This is the face of a small robot's distance sensor. The datum is midway between two M4 fixing screws, 16 mm apart, on the front of a 1.6 mm circuit board. Two transducers, 16 mm across and 12 mm high, stand at x ±20, y 28.5, with sounding faces 13.2 mm wide that must stay open; colour lamps on the board round them should show from the front. A back cover of the same outline closes the unit: 66 mm wide from y 16.5 to 40.5, with a stem below narrowing from 35 to 26 mm at y −7.5. It is 3 mm deep and has 2.2 mm holes at (±29, 36.5), where the board's are 2.4 mm. An M2 screw comes from behind at (0, 34.5), where the board has a 6 mm hole. It meets fingers and table legs indoors; 3,000 are needed a year.

The lamps have to shine through the part that also takes the knocks, so I choose a translucent, diffusing polycarbonate. The hoods then glow from their feet.

The plate is 3.5 mm deep with 1.3 mm walls, and its rim presses on the board's edge. A 21 mm hood round each transducer reaches 14 mm forward, past the 12 mm body. The bore starts at 17 mm. In front it steps down to 14.5 mm, which guards the transducer's edge and leaves the sounding face open.

Two 2 mm pegs pass through the board into the back cover and line up all three. A boss goes through the board's 6 mm hole and holds a brass insert, so the unit stays closed when it is off the robot. Posts round the M4 holes rest on the board, so those screws cannot bend the thin face.

Everything draws straight out from behind. One core forms bores, posts and pegs, and no slide is needed. Plain cylindrical pegs would drag in the core over their 4.2 mm, so they taper by 0.5° a side, from 2 mm at the root to 1.93 mm at the tip.

The part in FreeCAD (millimetres):

```python
"""Ultrasonic front cover."""

import math

import FreeCAD as App
import Part
from FreeCAD import Vector

GRID = 16
DRAFT, PIN_DRAFT = 0.7, 0.55  # of moulded walls and of cored holes
M4_CLEAR = 4.5
M2_INSERT = (3, 3)
SENSOR_SCREWS = (-GRID / 2, GRID / 2)
SENSOR_BOARD_T = 1.6
COVER_WALL = 1.3
COVER_PEG_D = 2
BOSS_D = 5.6
SONAR_HALF, SONAR_TOP, SONAR_BAR, SONAR_NECK, SONAR_FOOT, SONAR_BOTTOM = 33, 40.5, 16.5, 17.5, 13, -7.5
SONAR_BACK_H, SONAR_FRONT_H = 3, 3.5
EYE_X = 20
EYE_Y = 28.5
EYE_D = 16
EYE_H = 12
HOOD_D, HOOD_H, HOOD_MOUTH = 21, 14, 14.5
SONAR_PEGS = [(-29, 36.5), (29, 36.5)]
SONAR_COVER_SCREW = (0, 34.5)


def outline(corners):
    """A closed wire through corners (x, y) or (x, y, radius)."""
    points = [Vector(c[0], c[1], 0) for c in corners]
    bends = []
    for i, c in enumerate(corners):
        p = points[i]
        radius = c[2] if len(c) > 2 else 0
        if not radius:
            bends.append((p, None, p))
            continue
        back = (points[i - 1] - p).normalize()
        ahead = (points[(i + 1) % len(points)] - p).normalize()
        half = back.getAngle(ahead) / 2
        reach = radius / math.tan(half)
        middle = p + (back + ahead).normalize() * (radius / math.sin(half) - radius)
        bends.append((p + back * reach, middle, p + ahead * reach))
    edges = []
    for i, (start, middle, end) in enumerate(bends):
        if middle is not None:
            edges.append(Part.Arc(start, middle, end).toShape())
        edges.append(Part.LineSegment(end, bends[(i + 1) % len(bends)][0]).toShape())
    return Part.Wire(edges)


def both_sides(corners, axis):
    """Corners of one half, followed by their mirror images in coordinate 0 or 1."""
    return corners + [(*(-v if i == axis else v for i, v in enumerate(c[:2])), *c[2:]) for c in corners[::-1] if c[axis]]


def shrunk(corners, distance):
    """Counterclockwise corners (x, y, radius), with every side moved inward."""
    moved = []
    for i, (x, y, radius) in enumerate(corners):
        p = Vector(x, y, 0)
        before, after = corners[i - 1], corners[(i + 1) % len(corners)]
        u = (p - Vector(before[0], before[1], 0)).normalize()
        v = (Vector(after[0], after[1], 0) - p).normalize()
        p = p + (Vector(-u.y, u.x, 0) + Vector(-v.y, v.x, 0)) * (distance / (1 + u.dot(v)))
        convex = u.cross(v).z > 0
        moved.append((p.x, p.y, radius - distance if convex else radius + distance))
    return moved


def drafted(corners, z0, z1, angle=DRAFT):
    """A prism that has the outline's size at z0 and narrows toward z1."""
    first = outline(corners).translated(Vector(0, 0, z0))
    last = outline(shrunk(corners, abs(z1 - z0) * math.tan(math.radians(angle)))).translated(Vector(0, 0, z1))
    return Part.makeLoft([first, last], True, True)


def drafted_disc(diameter, at, z0, z1, angle=DRAFT):
    """A round pin that has the diameter at z0 and narrows toward z1."""
    height = abs(z1 - z0)
    return Part.makeCone(diameter / 2, diameter / 2 - height * math.tan(math.radians(angle)), height,
                         Vector(at[0], at[1], z0), Vector(0, 0, 1 if z1 > z0 else -1))


def sonar_outline(inset):
    """About the middle of the two screws, seen from the front."""
    return both_sides([(SONAR_FOOT - inset, SONAR_BOTTOM + inset, 5 - inset), (SONAR_NECK - inset, SONAR_BAR + inset, 7 + inset),
                       (SONAR_HALF - inset, SONAR_BAR + inset, 4 - inset), (SONAR_HALF - inset, SONAR_TOP - inset, 4 - inset)], 0)


def insert_boss(at, roof, end):
    """Reaches from a cover's roof through the board, with the hole for an M2 insert."""
    boss = drafted_disc(BOSS_D, at, roof, end)
    return boss.cut(drafted_disc(M2_INSERT[0], at, end, roof, PIN_DRAFT))


def sonar_posts(z0, z1):
    """Posts round the two screws, from the cover's wall to the board."""
    return [drafted_disc(M4_CLEAR + 3, (x, 0), z0, z1) for x in SENSOR_SCREWS]


def sonar_front_room():
    roof = SONAR_FRONT_H - COVER_WALL
    room = drafted(sonar_outline(COVER_WALL), 0, roof)
    room = room.cut(sonar_posts(roof, 0))
    room = room.cut([drafted_disc(COVER_PEG_D + 1.2, p, roof, 0) for p in SONAR_PEGS])
    openings = [drafted_disc(M4_CLEAR, (x, 0), 0, SONAR_FRONT_H) for x in SENSOR_SCREWS]
    for side in (-1, 1):
        openings.append(drafted_disc(EYE_D + 1, (side * EYE_X, EYE_Y), roof, EYE_H + 0.4))
        openings.append(drafted_disc(HOOD_MOUTH, (side * EYE_X, EYE_Y), EYE_H + 0.4, HOOD_H))
    return room.fuse(openings)


cover = drafted(sonar_outline(0), 0, SONAR_FRONT_H)
cover = cover.makeFillet(1, [e for e in cover.Edges if e.CenterOfMass.z > SONAR_FRONT_H - 0.01])
hood = outline([(0, SONAR_FRONT_H - 0.5), (HOOD_D / 2 + 0.7, SONAR_FRONT_H - 0.5), (HOOD_D / 2 + 0.7, SONAR_FRONT_H),
                (HOOD_D / 2, SONAR_FRONT_H, 0.6), (HOOD_D / 2 - 0.2, HOOD_H, 1), (0, HOOD_H)])
hood = Part.Face(hood).rotated(Vector(0, 0, 0), Vector(1, 0, 0), 90)
hood = hood.revolve(Vector(0, 0, 0), Vector(0, 0, 1), 360)
cover = cover.fuse([hood.translated(Vector(x, EYE_Y, 0)) for x in (-EYE_X, EYE_X)]).removeSplitter()
cover = cover.cut(sonar_front_room()).removeSplitter()
# the pegs taper, so that they leave the core freely
peg_end = 0.4 - SENSOR_BOARD_T - SONAR_BACK_H
cover = cover.fuse([drafted_disc(COVER_PEG_D, p, 0, peg_end, 0.5) for p in SONAR_PEGS]).removeSplitter()
cover = cover.makeChamfer(0.3, [e for e in cover.Edges if e.CenterOfMass.z < peg_end + 0.01])
cover = cover.fuse(insert_boss(SONAR_COVER_SCREW, SONAR_FRONT_H - COVER_WALL, -SENSOR_BOARD_T)).removeSplitter()

result = cover
Part.show(result)
```
